A sliding pin locks a prosthetic elbow at 10 N m, acting 24 mm from the joint's axis.

Heights are from the joint's middle plane, front positive. A hardened plate, ±2 mm thick, has 6.1 mm holes joined by a 4 mm wide slot. Fork ears with 6 mm bores lie from 2.1 to 9 mm on both sides. At rest the pin locks the plate in a hole; pushed 8 mm to the rear, it must let the slot run past.

Each end takes a push button with an M4 thread, 9.5 mm deep. At rest the buttons seat at +26 and -18 mm. A return spring, 7 mm inside, surrounds the front end and pushes with 5 N when open.

A ball plunger sits at +5.55 mm: ball 3 mm, tip 2.2 mm from the pin's axis when free, 6 to 12 N over a 0.9 mm stroke. It must keep the pin open. Expect sweat; 60 a year.

The lock load is 10 N m / 24 mm = 417 N, on a part that slides and meets hard edges. I turn it from 420 stainless, harden it to 50 HRC where it locks and where the ball runs, and grind it.

The land is 5.95 mm. At rest it runs through the rear ear and the plate, and about 1 mm into the front ear after its 0.3 mm lead-in. From 3.4 to 10.3 mm a 3.6 mm neck follows, which clears the slot by 0.4 mm. It spans the whole plate from 5.4 mm of travel on.

A 30° ramp then lifts the ball. At 13.55 mm is a groove, 0.7 mm deep with 45° flanks, which meets the ball at full travel. It holds about 10 N, twice the spring.

Both ends have 8 mm of M4 with a relief, so the pin slides through the fork before its buttons go on. A centre in the front end supports it in the lathe. In a plain 90° cone a 60° tailstock point would bear on its tip alone, so this is a 60° centre, 1.6 mm across the mouth, with a 0.8 mm pilot hole that ends 1.8 mm below the face. A sharp point reaches 0.8 mm / tan 30° = 1.4 mm deep, so its tip stays 0.4 mm clear.

CAD program (CadQuery, mm):

```python
"""Lock pin."""

import math
import cadquery as cq

PLAY = 0.05  # running fits, off the shaft
LEAD = 0.4  # lead-in chamfers
CENTRE_D, CENTRE_PILOT_D, CENTRE_DEEP, CENTRE_ANGLE = 1.6, 0.8, 1.8, 60  # for the tailstock, whose tip stays clear in the pilot hole
RELIEF = {12: (9.8, 2.5), 6: (4.6, 1.5), 4: (3, 1.2)}  # where a thread meets a shoulder: diameter, width
FORK_H = 18
SECTOR_T = 4
SECTOR_GAP = 0.1
LOCK_D = 6
LOCK_NECK_D = 3.6
LOCK_TRAVEL = 8
LOCK_NECK_AT, LOCK_NECK_TO, LOCK_LEAD, LOCK_THREAD, LOCK_THREAD_LONG = 3.4, 10.3, 0.3, 4, 8  # the neck is in the sector from 5.4 of the travel on
LOCK_RAMP_D, LOCK_RAMP_ANGLE, LOCK_GROOVE_W, LOCK_GROOVE_DEEP = 4.6, 30, 2.4, 0.7  # the detent's ball climbs the ramp, and holds 10 N in the groove
LOCK_SPRING_FITTED = 17

EAR_MIDDLE = (FORK_H + SECTOR_T) / 4 + SECTOR_GAP / 2
BUTTON_POCKET = LOCK_SPRING_FITTED - LOCK_TRAVEL
LOCK_SEAT, LOCK_BACK_SEAT = FORK_H / 2 + LOCK_SPRING_FITTED, -FORK_H / 2 - BUTTON_POCKET
LOCK_RAMP_TO = LOCK_NECK_TO + (LOCK_D - PLAY - LOCK_RAMP_D) / 2 / math.tan(math.radians(LOCK_RAMP_ANGLE))
LOCK_GROOVE_AT = EAR_MIDDLE + LOCK_TRAVEL

land, (neck, wide) = (LOCK_D - PLAY) / 2, RELIEF[LOCK_THREAD]
mouth, floor = LOCK_GROOVE_W / 2, LOCK_GROOVE_W / 2 - LOCK_GROOVE_DEEP
thread = LOCK_THREAD / 2
top, bottom = LOCK_SEAT + LOCK_THREAD_LONG, LOCK_BACK_SEAT - LOCK_THREAD_LONG

profile = [
    # back thread and its relief; a button goes on each end
    (0, bottom), (thread - LEAD, bottom), (thread, bottom + LEAD), (thread, LOCK_BACK_SEAT - wide),
    (neck / 2, LOCK_BACK_SEAT - wide), (neck / 2, LOCK_BACK_SEAT),
    # back land
    (land - LEAD, LOCK_BACK_SEAT), (land, LOCK_BACK_SEAT + LEAD),
    (land, LOCK_NECK_AT - LOCK_LEAD), (land - LOCK_LEAD, LOCK_NECK_AT),
    # neck and ramp
    (LOCK_NECK_D / 2, LOCK_NECK_AT), (LOCK_NECK_D / 2, LOCK_NECK_TO),
    (LOCK_RAMP_D / 2, LOCK_NECK_TO), (land, LOCK_RAMP_TO),
    # detent groove
    (land, LOCK_GROOVE_AT - mouth), (land - LOCK_GROOVE_DEEP, LOCK_GROOVE_AT - floor),
    (land - LOCK_GROOVE_DEEP, LOCK_GROOVE_AT + floor), (land, LOCK_GROOVE_AT + mouth),
    # front seat, relief and thread
    (land, LOCK_SEAT - LEAD), (land - LEAD, LOCK_SEAT),
    (neck / 2, LOCK_SEAT), (neck / 2, LOCK_SEAT + wide),
    (thread, LOCK_SEAT + wide), (thread, top - LEAD), (thread - LEAD, top), (0, top),
]

pin = (
    cq.Workplane("XZ")
    .polyline(profile).close()
    .revolve(360, (0, 0, 0), (0, 1, 0))
    .faces(">Z").workplane(origin=(0, 0, top))
    .cskHole(CENTRE_PILOT_D, CENTRE_D, CENTRE_ANGLE, CENTRE_DEEP)
)

result = pin
```
